- A robot's cable bundle rises out of its turning base, bends over and leaves sideways through a notch in a cast wall. This part shields the bend from above and behind, and frames the way out.
- Datum: x from the base's turning axis, z from the floor, depth from the wall's milled face.
- Wall: flat from x = 23 to about 145 and from z = 384 to about 423; notch from x = 70 to 118, open at the top. M6 threads at (31, 415), (58, 398) and (131, 398). For x below 23 the wall's top is at z = 425, and a rib stands about 28 mm out of the face there, from x = -15 to 18.
- A 2 mm cable clamp shares the last two threads, in front of this part.
- Bundle: 42 mm across, centred near x = 94 in the notch. Behind the wall it comes over at about z = 534, 70 mm deep, and drops past z = 490, 44 mm deep, where its 42 mm sleeve starts; above that it is only about 20 mm across.
- The robot's upper arm sweeps past 14 mm in front of the face. Above z = 459 and for x below 52, a fixed plate stands only 4 mm in front of it. The shoulder joint's fixed rim, 232 mm across and centred at x = -150, z = 525, lies in the guard's own plane.
- Knocks and coolant mist; no steady load.
- 2,000 a year.

Only 4 to 14 mm is free in front of the wall. The guard is therefore a flat sheet on the face, and its depth goes backwards, over the cables.

It is 2 mm DC01, laser cut and folded, which needs no tooling of its own. Two flanges, along the top and the sloping rear edge, reach 64 mm behind the face, past the middle of the bundle where it drops to the notch. They also stiffen the sheet. Their shared corner stays open, which saves a weld.

The window is 48 mm wide, so a 42 mm bundle has 3 mm on each side. It reaches up to z = 475 and is open at the bottom, so the guard can come off over cables that are already laid. It can't be lifted straight up, as the shoulder joint's rim stops it after about 12 mm. With the arm swung forward, the clamp and the fixed plate come off first, and the guard is then drawn straight out from the wall.

Three 6.6 mm holes meet the wall's threads. The one at x = 31 holds the guard alone, so it stays in place while the clamp is off. There is also a 5 mm hole near the front edge.

The part in build123d (millimetres):

```python
"""Cable guard. x and z are the brief's; y runs backwards from the turning axis, so the wall's milled face is y = -86."""

from dataclasses import dataclass
from build123d import *

@dataclass(frozen=True, eq=False)
class Screws:
    """A group of like screws. The z of the joint face points to the heads; grip runs from that face to under them."""
    name: str
    face: Location
    spots: list
    d: float
    length: float
    grip: float
    kind: str = "ISO4762"
    through: float = 0  # thickness of the wall, where the thread runs right through it


NEAR = Rot(90, 0, 0)
FLIP = Rot(180, 0, 0)
FLOOR = Location()
CLEARANCE = {3: 3.4, 4: 4.5, 5: 5.5, 6: 6.6, 8: 9, 10: 11, 12: 13.5}  # ISO 273, medium
COUNTERBORE = {3: 6.5, 4: 8, 5: 10, 6: 11, 8: 15, 10: 17.5, 12: 20}
WALL_Y = -86
SMALL_HOLE = 5
GUARD, GUARD_WINDOW, GUARD_DEEP = [(140, 388), (140, 462), (100, 546), (-24, 546), (-28, 498), (-54, 446), (-54, 428), (24, 428), (24, 388)], (70, 118, 475), 66
GUARD_HOLE = (-32, 465)
WALL_FACE = Pos(0, WALL_Y, 0) * NEAR
CLAMP_SCREWS = Screws("Clamp screw", WALL_FACE, [(58, 398), (131, 398)], 6, 14, 4)
GUARD_SCREW = Screws("Guard screw", WALL_FACE, [(31, 415)], 6, 12, 2)


def outline(corners):
    """A polygon from (x, y) or (x, y, corner radius)."""
    with BuildSketch() as shape:
        area = sum(a[0] * b[1] - a[1] * b[0] for a, b in zip(corners, [*corners[1:], corners[0]]))
        Polygon(*[c[:2] for c in (corners if area > 0 else corners[::-1])], align=None)
        for x, y, *radius in corners:
            if radius and radius[0]:
                fillet(shape.vertices().sort_by_distance((x, y, 0))[0], radius[0])
    return shape.sketch


def oblong(x0, x1, y0, y1, radius=0):
    return outline([(x0, y0, radius), (x1, y0, radius), (x1, y1, radius), (x0, y1, radius)])


def circles(diameter, spots=((0, 0),)):
    with BuildSketch() as shape:
        with Locations(*spots):
            Circle(diameter / 2)
    return shape.sketch


def bent(points, thickness):
    """The edge of a bent sheet whose middle runs through the points; the inside radius is one thickness."""
    ways = [(Vector(b) - Vector(a)).normalized() for a, b in zip(points, points[1:])]
    sides = []
    for side in (1, -1):
        corners = []
        for point, come, go in zip(points, [ways[0], *ways], [*ways, ways[-1]]):
            corner = Vector(point) + (come + go).cross(Vector(0, 0, side * thickness / 2)) / (1 + come.dot(go))
            turn = side * come.cross(go).Z
            corners.append((corner.X, corner.Y, 0 if abs(turn) < 1e-9 else thickness * (2 if turn > 0 else 1)))
        sides += corners[::side]
    return outline(sides)


def prism(sketch, z0, z1, at=FLOOR, taper=0, mode=Mode.ADD):
    """Extrudes a sketch from z0 to z1 of a frame; with taper it narrows toward z1."""
    way = Plane(at).z_dir * (1 if z1 > z0 else -1)
    placed = at * Pos(0, 0, z0) * sketch
    if not taper:
        return extrude(placed, abs(z1 - z0), dir=way, mode=mode)
    with BuildPart() as tapered:
        extrude(placed, abs(z1 - z0), dir=way)
        draft([f for f in tapered.faces() if abs(f.normal_at().dot(way)) < 0.1], Plane((at * Pos(0, 0, z0)).position, z_dir=way), taper)
    return add(tapered.part, mode=mode)


def pocket(sketch, z0, z1, at=FLOOR, taper=0):
    return prism(sketch, z0, z1, at, taper, Mode.SUBTRACT)


def bore(diameter, z0, z1, at=FLOOR, spots=((0, 0),), taper=0):
    return pocket(circles(diameter, spots), z0, z1, at, taper)


def spun(profile, at=FLOOR, spots=((0, 0),), mode=Mode.ADD):
    """Revolves a profile of (diameter, z) or (diameter, z, corner radius) about each spot."""
    with BuildPart() as turned:
        revolve(Plane.XZ * outline([(d / 2, *rest) for d, *rest in profile]), Axis.Z)
    return add([at * Pos(*spot) * turned.part for spot in spots], mode=mode)


def cleared(screws, piece=FLOOR, sunk=0):
    """The clearance holes of a screw group, counterbored by sunk."""
    at = piece.inverse() * screws.face
    bore(CLEARANCE[screws.d], 0, screws.grip, at, screws.spots)
    if sunk:
        bore(COUNTERBORE[screws.d], screws.grip, screws.grip + sunk, at, screws.spots)
    if screws.kind == "ISO10642":
        spun([(0, screws.grip), (2.24 * screws.d, screws.grip), (0, screws.grip - 1.12 * screws.d)], at, screws.spots, Mode.SUBTRACT)


def flange(a, b, height, thickness, at):
    """Folds a flange up from the edge a to b of a flat that lies on z = 0, left of that edge."""
    along = (Vector(b) - Vector(a))
    edge = at * Plane(a, x_dir=along.cross(Vector(0, 0, 1)), z_dir=-along).location
    prism(bent([(-1, thickness / 2), (1.5 * thickness, thickness / 2), (1.5 * thickness, height)], thickness), -0.6 * thickness, 0.6 * thickness - along.length, edge)


x0, x1, top = GUARD_WINDOW
face = WALL_FACE * Pos(0, 0, 2) * FLIP
corners = [(x, -z) for x, z in GUARD]
with BuildPart() as guard:
    prism(outline(corners), 0, 2, face)
    pocket(oblong(x0, x1, 300, top, 2), 0, 2, WALL_FACE)
    for k in (1, 2):
        flange(corners[k + 1], corners[k], GUARD_DEEP, 2, face)
    cleared(CLAMP_SCREWS)
    cleared(GUARD_SCREW)
    bore(SMALL_HOLE, 0, 2, WALL_FACE, [GUARD_HOLE])

result = guard.part
```
